We need the small gear that sits on a servo motor and drives a robot joint. It meshes with a 75-tooth spur gear of module 1.5 and 20° pressure angle, 84 mm away between centres. That gear's teeth lie 24 to 46 mm above the motor's flange.

The motor shaft is 19 mm in diameter and ends 45 mm above the flange. Its 6 mm key runs from 6 to 43 mm and stands 12 mm from the shaft's centre. The gear is fitted to the motor first, and must then pass through a 64 mm hole.

Peak torque is 15 N m in both directions, at up to 3,620 rpm, in gear oil. The joint must hold its position, so play on the shaft is not allowed. Sixty a year.

The centre distance settles the teeth: 2 × 84 / 1.5 - 75 = 37. The tip diameter is 58.5 mm, which passes the 64 mm hole.

Peak tooth force is 15 / 0.02775 = 540 N. On a 22 mm face that bends the tooth roots by only about 43 MPa. Wear decides the material, since the teeth meet at 10.5 m/s and reverse constantly. I choose 42CrMo4, turned and hobbed, with hardened teeth and a bore ground to the shaft. The teeth are thinned by 0.12 mm for backlash.

Below the teeth is a 36 mm hub, 12 mm long. It is smaller than the tooth roots, so the hob runs out freely. An M5 set screw in the hub presses on the key and stops the gear from creeping along the shaft. It can't stop the gear from rocking: pressed with about 4 kN, it holds some 10 N m by friction, less than the peak of 15 N m. So the keyway is broached to 6 P9, and the key is fitted to it without side play. At peak the key bears about 20 MPa over its 31 mm of contact.

The part in CadQuery (millimetres):

```python
"""Main pinion."""

import math
import cadquery as cq

LEAD_IN = 0.5  # chamfer at the mouth of a seat and the end of a spigot
MODULE, BACKLASH, PRESSURE_ANGLE = 1.5, 0.12, 20
SHAFT_LENGTH = 45
PINION = 37
MOTOR_SHAFT, KEY, KEY_TOP = 19, 6, 12.3  # DIN 6885 key 6 x 6
PINION_HUB, PINION_HUB_LENGTH = 36, 12
SCREW = 5
Z0, Z1 = 24, 46  # the teeth, from and to, above the motor's flange


def toothed_rim(teeth, z0, z1, inside):
    """Involute teeth, the first one on +x, on a ring."""
    pitch, alpha = MODULE * teeth / 2, math.radians(PRESSURE_ANGLE)
    base, root, tip = pitch * math.cos(alpha), pitch - 1.25 * MODULE, pitch + MODULE
    step, foot = math.tau / teeth, root + 0.3 * MODULE

    def involute(angle):
        return math.tan(angle) - angle

    def half(r):
        return (math.pi * MODULE / 2 - BACKLASH) / (2 * pitch) + involute(alpha) - involute(math.acos(min(base / r, 1)))

    def point(r, angle):
        return r * math.cos(angle), r * math.sin(angle)

    rim = cq.Workplane("XY", origin=(0, 0, z0)).moveTo(*point(foot, -half(foot)))
    for k in range(teeth):
        mid = k * step
        rim = (
            rim.threePointArc(point(pitch, mid - half(pitch)), point(tip, mid - half(tip)))
            .threePointArc(point(tip, mid), point(tip, mid + half(tip)))
            .threePointArc(point(pitch, mid + half(pitch)), point(foot, mid + half(foot)))
            .threePointArc(point(root, mid + step / 2), point(foot, mid + step - half(foot)))
        )
    return rim.close().moveTo(0, 0).circle(inside).extrude(z1 - z0)


bore, hub = MOTOR_SHAFT / 2, PINION_HUB / 2
low = Z0 - PINION_HUB_LENGTH
root = MODULE * (PINION / 2 - 2)

# A turned blank, with the teeth in place of its rim
blank = (
    cq.Workplane("XZ")
    .polyline([
        (bore + LEAD_IN, low),
        (hub - LEAD_IN, low),
        (hub, low + LEAD_IN),
        (hub, Z0 - 1),
        (hub + 1, Z0),
        (root, Z0),
        (root, Z1),
        (bore + LEAD_IN, Z1),
        (bore, Z1 - LEAD_IN),
        (bore, low + LEAD_IN),
    ])
    .close()
    .revolve(360, (0, 0), (0, 1))
)
wheel = blank.union(toothed_rim(PINION, Z0, Z1, root - 1))

keyway = cq.Workplane("XY").box(KEY_TOP, KEY, SHAFT_LENGTH + 2, centered=(False, True, False))
screw = (
    cq.Workplane("YZ", origin=(hub, 0, Z0 - PINION_HUB_LENGTH / 2))
    .circle(SCREW / 2)
    .extrude(-(hub - KEY_TOP + 1))
)

result = wheel.cut(keyway).cut(screw)
```
